- Closes the back of the hood on top of a clean-room machine 2800 wide. The hood holds fans and cables.
- Datum: the cabinet's rear face, the top of its frame and mid-width.
- Below: a welded frame bar with M5 threads at 800 left and right, 18 in from the rear face. Their spacing can be 2 out.
- Above: the roof sheet's underside, 288.5 up. The roof weighs about 39 kg, and half may rest here.
- At each end: the hood's side skins stop 3 short of the rear face. They are notched 6 high at top and bottom, over their last 30.
- Inside: a deck lies on the frame, its edge 32 in from the rear face.
- Seen from outside and wiped clean, so no screws should show there.
- One per machine, 20 a year.

A 2.8 m long cover that stands on the frame and carries the roof's edge can be a plain channel.

- **Laser-cut and folded from 304 sheet, then polished.** Two bends give the face and both lips, with no weld to grind on the visible side.
- **Face 288.5 high, over the full 2800 width.** It fills the height between frame and roof and covers the ends of the side skins.
- **Lips 30 deep.** The lower one stands on the frame bar, 2 clear of the deck; the upper one supports the roof.
- **Sheet 3 thick.** The long face has no support between its lips, and 3 mm is 3.4 times as stiff as 2 mm. With the inside bend radius of 3, each bend is 6 high, like the notch in the side skins. Behind the bend the lip fills only 3 of those 6, which leaves a slit 3 high and about 27 long at each of the four corners. Fill it with sealant once the fascia is screwed down, as the outside is wiped clean.
- **Two holes in the lower lip, 18 in.** The screws sit inside the hood, out of sight. One hole is round and locates the fascia; the other is a slot with 2 of room either way for the welded bar.

CAD program (build123d, mm):

```python
"""Rear fascia. x runs along it from mid-width, y up from the frame's top, and z out of the machine from the cabinet's rear face."""

from build123d import *

def span(size, middle=0):
    return (middle - size / 2, middle + size / 2)


def grid(xs, ys, zs=0):
    """All points of those coordinates; each is a number or several."""
    xs, ys, zs = (v if isinstance(v, (tuple, list)) else (v,) for v in (xs, ys, zs))
    return [(x, y, z) for x in xs for y in ys for z in zs]


PY = (0, 1, 0)
NY = (0, -1, 0)
WIDTH = 2800
HEIGHT = 2480
HOOD_Z = 2190
SKIN = 1.5
FAR_SLOT_SHIFT = 2  # of two screws that stand far apart, the second has a slot with that much room either way
FASCIA_H, FASCIA_LIP = HEIGHT - SKIN - HOOD_Z, 30
FASCIA_SCREW_IN = 18
FASCIA_SCREWS_X = span(1600)
LONG_FASCIA_T = 3  # the sheet's thickness
ADD, CUT = Mode.ADD, Mode.SUBTRACT
SIDES = (-1, 1)
CLEAR = {3: 3.4, 4: 4.5, 5: 5.5, 6: 6.6, 8: 9, 10: 11, 12: 13.5}


def facing(at, way, across=None):
    """A place whose z points that way."""
    return Location(Plane(origin=at, z_dir=way, x_dir=across))


def block(xs, ys, zs, r=0, about=Axis.Z, mode=ADD):
    """A box between limits, its edges along one axis rounded."""
    (x0, x1), (y0, y1), (z0, z1) = sorted(xs), sorted(ys), sorted(zs)
    box = Solid.make_box(x1 - x0, y1 - y0, z1 - z0, Plane((x0, y0, z0)))
    add(box.fillet(r, box.edges().filter_by(about)) if r else box, mode=mode)


def boss(d, points, way, length, mode=ADD):
    with Locations(*[facing(p, way) for p in (points if isinstance(points, list) else [points])]):
        Cylinder(d / 2, length, align=(Align.CENTER, Align.CENTER, Align.MIN), mode=mode)


def drill(d, points, way, depth):
    boss(d, points, way, depth, CUT)


def folded(outside, t, plane, limits, r=None):
    """Sheet bent along an outside line of square corners that all turn left; the inside radius is r, or one thickness."""
    points, r = [Vector(*p) for p in outside], r or t
    lefts = [Vector(-(b - a).Y, (b - a).X).normalized() * t for a, b in zip(points, points[1:])]
    inside = [points[0] + lefts[0], *(p + a + b for p, a, b in zip(points[1:], lefts, lefts[1:])), points[-1] + lefts[-1]]
    with BuildSketch(plane.offset(limits[0]), mode=Mode.PRIVATE) as section:
        with BuildLine():
            Polyline(*points, *inside[::-1], close=True)
        make_face()
        for corners, radius in ((inside[1:-1], r), (points[1:-1], r + t)):
            fillet([v for v in section.vertices() if any((Vector(v) - c).length < 1e-6 for c in corners)], radius)
    extrude(section.sketch, limits[1] - limits[0], dir=plane.z_dir)


def hole_and_slot(d, points, way, depth):
    """The first hole is round and locates the piece; the far one is a slot that points at it."""
    first, *far = map(Vector, points)
    drill(d, first, way, depth)
    for at in far:
        with BuildSketch(Plane(at, at - first, way), mode=Mode.PRIVATE) as slot:
            SlotCenterToCenter(2 * FAR_SLOT_SHIFT, d)
        extrude(slot.sketch, depth, dir=way, mode=CUT)


length = WIDTH
t = LONG_FASCIA_T
feet = FASCIA_SCREWS_X
roof_screws = ()
cut_back = 0

with BuildPart() as sheet:
    folded([(FASCIA_H, -FASCIA_LIP), (FASCIA_H, 0), (0, 0), (0, -FASCIA_LIP)], t, Plane.YZ, span(length))
    for ys in ((0, 2 * LONG_FASCIA_T), (FASCIA_H - 2 * LONG_FASCIA_T, FASCIA_H)):
        for side in SIDES if cut_back else ():
            block((side * length / 2, side * (length / 2 - cut_back)), ys, (-FASCIA_LIP, 0), mode=CUT)
    hole_and_slot(CLEAR[5], grid(feet, 0, -FASCIA_SCREW_IN), PY, t)
    if roof_screws:
        drill(4, grid(roof_screws, FASCIA_H, -FASCIA_SCREW_IN), NY, t)

result = sheet.part
```
